On the frame side of a removable e-bike battery, this part shuts the connector housing and roofs over the two contact blades in front of it. In mm from the centre plane, the housing's front and its rim (x/y/z), the housing is 52×27 with a 47.2×22.2 opening; blades 1.5 thick at x ±8 reach forward to y −14 with their top at z −3.5, pass the front wall in slots open at the rim and 1.96 wide there, and stand level with the rim at y 2.7–12, while posts at ±19.5/20.5/−9.5 bring up 2.9 mm screws by 7, and guard walls at x ±21.3 to ±24.5 run forward level with the rim. The battery's socket slides in below z −0.4 and its case passes over at z 3.3 and x ±26.3; a battery set down askew puts 39 N on the part, road spray reaches it, and 20,000 a year are wanted.

The lid has to be stiff, thin and insulating, so it is injection moulded in flame-retardant nylon with 30% glass.

Its plate is 2.5 mm thick, which leaves 0.8 mm under the battery's case. It reaches 13.8 mm ahead of the housing as a hood and rests on the guard walls. If the hood alone carried 39 N in the middle of its 42.6 mm span, it would see 39 × 42.6 / 4 / 14.4 = 29 MPa. Its underside is flat, so the socket passes.

A rim 1.5 mm high centres the lid in the opening with 0.2 mm of play. It is interrupted at the blades, whose roots the plate keeps from rising.

Two tongues, 3.4 mm long, fill the slots down to 0.1 mm above the blades, and so close the front wall.

Two bosses, 9.5 mm long, meet the posts. Their pilot holes are blind, so no screw hole opens to the rain.

The model, in build123d:

```python
"""Housing lid.

The housing's front is at y = 340 and its rim at z = 0.
HOUSING_H, LID_POST_Z and POLE_Z are heights above the housing's underside.
"""

from build123d import *

DRAFT = 1
FINE_DRAFT = 0.6
PILOT = 2.3
BOSS = 6.4
LENGTH = 367
RAIL_W = 44
RAIL_WALL = 2.6
TAB_OUT = 4
HOUSING_Y, HOUSING_H, LID_T, LID_POST_Z = 340, 25.5, 2.5, 16
HOUSING_W = RAIL_W + 2 * TAB_OUT
LID_SCREWS = [(19.5, 360.5), (-19.5, 360.5)]
POLE_X = 8
POLE_Z = 18
BLADE_T, BLADE_H, BLADE_OUT, BLADE_ROOT = 1.5, 8, 14, 12
BELOW = (Align.CENTER, Align.CENTER, Align.MAX)


def housing_plan(inset=0):
    with BuildSketch() as plan, Locations((0, (HOUSING_Y + LENGTH) / 2)):
        RectangleRounded(HOUSING_W - 2 * inset, LENGTH - HOUSING_Y - 2 * inset, 5 - inset)
    return plan.sketch


with BuildPart() as lid:
    with BuildSketch():
        with Locations((0, (HOUSING_Y - BLADE_OUT + LENGTH) / 2)):  # reaches over the blades as a hood
            RectangleRounded(HOUSING_W - 0.4, LENGTH - HOUSING_Y + BLADE_OUT - 0.4, 4.8)
    extrude(amount=LID_T, taper=DRAFT)
    fillet(lid.edges().group_by(Axis.Z)[-1], 1)
    with BuildSketch():  # locating rim, open at the blades
        add(housing_plan(RAIL_WALL))
        add(housing_plan(RAIL_WALL + 1.3), mode=Mode.SUBTRACT)
        with Locations((0, HOUSING_Y)):
            Rectangle(3 * POLE_X, BLADE_ROOT, mode=Mode.SUBTRACT)
    extrude(amount=-1.5)
    with BuildSketch(), Locations((0, HOUSING_Y + 0.2)), GridLocations(2 * POLE_X, 0, 2, 1):  # tongues that shut the slots over the blades
        Rectangle(BLADE_T + 0.35, 2, align=(Align.CENTER, Align.MIN))
    extrude(amount=POLE_Z + BLADE_H / 2 + 0.1 - HOUSING_H, taper=FINE_DRAFT)
    with Locations(*LID_SCREWS):
        Cone(BOSS / 2, BOSS / 2 + 0.1, HOUSING_H - LID_POST_Z, align=BELOW)
        Cone(PILOT / 2 + 0.05, PILOT / 2 - 0.05, HOUSING_H - LID_POST_Z, align=BELOW, mode=Mode.SUBTRACT)

result = lid.part
```
